A camera drone has a socket for an add-on sensor in a shallow well in its roof. This part closes the well when the socket is idle. The owner opens it with a fingernail.

Datum: x from the centreline, y toward the tail, z up from the ground, in mm.

- Opening: x ±13.1, y −31.3 to 2.8, corners R3, with a ledge 1 wide and 1.15 below the roof.
- Continue the roof flush: crown z 61.8 at y −35.5 (R100), 62.0 at −16 (R115), 61.9 at 3.5 (R140).
- Well floor: z 54.8 to 56.0, with two slots 5.6 wide, at y −28.75 to −26.5 and −2.0 to 0.25.
- At the rear edge the ledge is scooped 1.65 deeper, 10 wide.
- A groove 0.4 wide and 0.15 deep crosses the roof through (±31, −17.7) and (0, −24), and must run on.
- Leads pass below z 51.
- It stays shut in flight.
- 100,000 a year.

The lid must lie flush, hold without screws and open by nail. I mould it in ABS, which bends enough for snaps.

The skin follows the roof and is 1.15 mm thick, the depth of the ledge. A gap of 0.15 mm all round keeps the seam fine.

Two hooks reach through the floor's slots. Each is 1.0 mm thick, bends over 5.5 mm and catches by 0.3 mm. The strain in passing is 1.5 × 1.0 × 0.3 / 5.5² = 1.5 %, which ABS takes repeatedly where the root is rounded. A square corner on the barb's side, the side that passing stretches, can double the strain there, to about 3 %, and in time crack the hook. So each root has a radius of 0.5 mm on that side, which begins above the 5.5 mm and runs up into the skin. The front barb is square and holds. The rear one slopes at 45°, so it lets go first when the lid is lifted there.

The nail notch, 10 mm wide, therefore sits in the rear edge over the scoop. The hooks end at z 52.9, above the leads. The mould needs a small slide over each barb. The roof's groove is cut across the skin.

CAD program (FreeCAD, mm):

```python
"""Hatch."""

import math
import FreeCAD as App
import Part
from FreeCAD import Vector

WALL = 1.2
DRAFT = 0.7
PLAY = 0.1
ROOF = [(-94, 53, 95), (-74.5, 58.4, 95), (-55, 61, 100), (-35.5, 61.8, 100), (-16, 62, 115),
        (3.5, 61.9, 140), (23, 61.4, 180), (42.5, 60.6, 230), (62, 59.4, 270)]  # y, height, crown radius
HATCH_HALF, HATCH_Y, HATCH_R = 13.1, (-31.3, 2.8), 3
NAIL_HALF, NAIL_GAP = 5, 0.9
WELL_Z, HOOK_W, HOOK_T, HOOK_ROOT, BARB = 54.8, 5, 1, 60.3, 0.3  # the accessory socket's well; the hooks bend to 1.5 % strain
HOOK_ROUND = 0.5  # radius from HOOK_ROOT up into the skin, on the barb's side, which passing stretches
SCRIBE = [(-31, -17.7), (0, -24), (31, -17.7)]  # the fine line across the hood


def box(x0, x1, y0, y1, z0, z1):
    return Part.makeBox(x1 - x0, y1 - y0, z1 - z0, Vector(x0, y0, z0))


def rect(x0, x1, y0, y1, z):
    corners = [Vector(x0, y0, z), Vector(x1, y0, z), Vector(x1, y1, z), Vector(x0, y1, z)]
    return Part.makePolygon(corners + corners[:1])


def roof(depth=0.0):
    """All that lies under the crowned roof."""
    sections, half = [], 38
    for y, top, radius in ROOF:
        top -= depth
        edge = top - radius + math.sqrt(radius**2 - half**2)
        corners = [Vector(half, y, edge), Vector(half, y, 0), Vector(-half, y, 0), Vector(-half, y, edge)]
        crown = Part.Arc(corners[-1], Vector(0, y, top), corners[0]).toShape()
        sections.append(Part.Wire([crown] + Part.makePolygon(corners).Edges))
    return Part.makeLoft(sections, True, False, False, 8)


def hatch_plan(z0, z1, inset):
    block = box(-HATCH_HALF + inset, HATCH_HALF - inset, HATCH_Y[0] + inset, HATCH_Y[1] - inset, z0, z1)
    return block.makeFillet(HATCH_R - inset, [e for e in block.Edges if e.BoundBox.ZLength > 1])


def hook_places():
    """The y of each hook's outer face, and the way its barb points."""
    return (HATCH_Y[0] + 2.6, -1), (HATCH_Y[1] - 2.6, 1)


def hook(y, way):
    def at(u, z):
        return Vector(-4, y + way * u, z)

    if way > 0:
        ledge = [(0, WELL_Z), (BARB + 0.05, WELL_Z - BARB - 0.05)]
    else:
        ledge = [(0, WELL_Z - 0.15), (BARB + 0.05, WELL_Z - 0.15)]
    profile = [(0, HOOK_ROOT), *ledge, (BARB + 0.05, WELL_Z - 0.7), (-0.25, WELL_Z - 1.9), (-HOOK_T, WELL_Z - 1.9),
               (-HOOK_T - 0.1, 61.3), (0.8, 61.3), (0.8, HOOK_ROOT + HOOK_ROUND), (HOOK_ROUND, HOOK_ROOT + HOOK_ROUND)]
    points = [at(u, z) for u, z in profile]
    diagonal = HOOK_ROUND * math.sqrt(0.5)
    root = Part.Arc(points[-1], at(HOOK_ROUND - diagonal, HOOK_ROOT + diagonal), points[0]).toShape()
    blade = Part.Face(Part.Wire(Part.makePolygon(points).Edges + [root])).extrude(Vector(8, 0, 0))

    # the sides narrow downward by the draft
    z0, z1 = 61.5, WELL_Z - 2.4
    inset = (z0 - z1) * math.tan(math.radians(DRAFT))
    sides = Part.makeLoft([rect(-HOOK_W / 2, HOOK_W / 2, y - 3, y + 3, z0),
                           rect(-HOOK_W / 2 + inset, HOOK_W / 2 - inset, y - 3 + inset, y + 3 - inset, z1)], True, True)
    return blade.common(sides)


def scribe():
    front, back = [[Vector(x, y + shift, 52) for x, y in SCRIBE] for shift in (-0.2, 0.2)]
    band = Part.Wire([Part.Arc(*front).toShape(), Part.makeLine(front[-1], back[-1]),
                      Part.Arc(*back).toShape(), Part.makeLine(back[0], front[0])])
    return Part.Face(band).extrude(Vector(0, 0, 14)).cut(roof(0.15))


hatch = hatch_plan(55, 65, PLAY * 1.5).common(roof())
hatch = hatch.cut(roof(WALL - 0.05))
for y, way in hook_places():  # snap hooks: the front one is square, the rear one lets go at 45 degrees
    hatch = hatch.fuse(hook(y, way))
hatch = hatch.cut(box(-NAIL_HALF, NAIL_HALF, HATCH_Y[1] - NAIL_GAP, HATCH_Y[1] + 1, 58, 65))  # nail notch
hatch = hatch.cut(scribe())

result = hatch.removeSplitter()
Part.show(result)
```
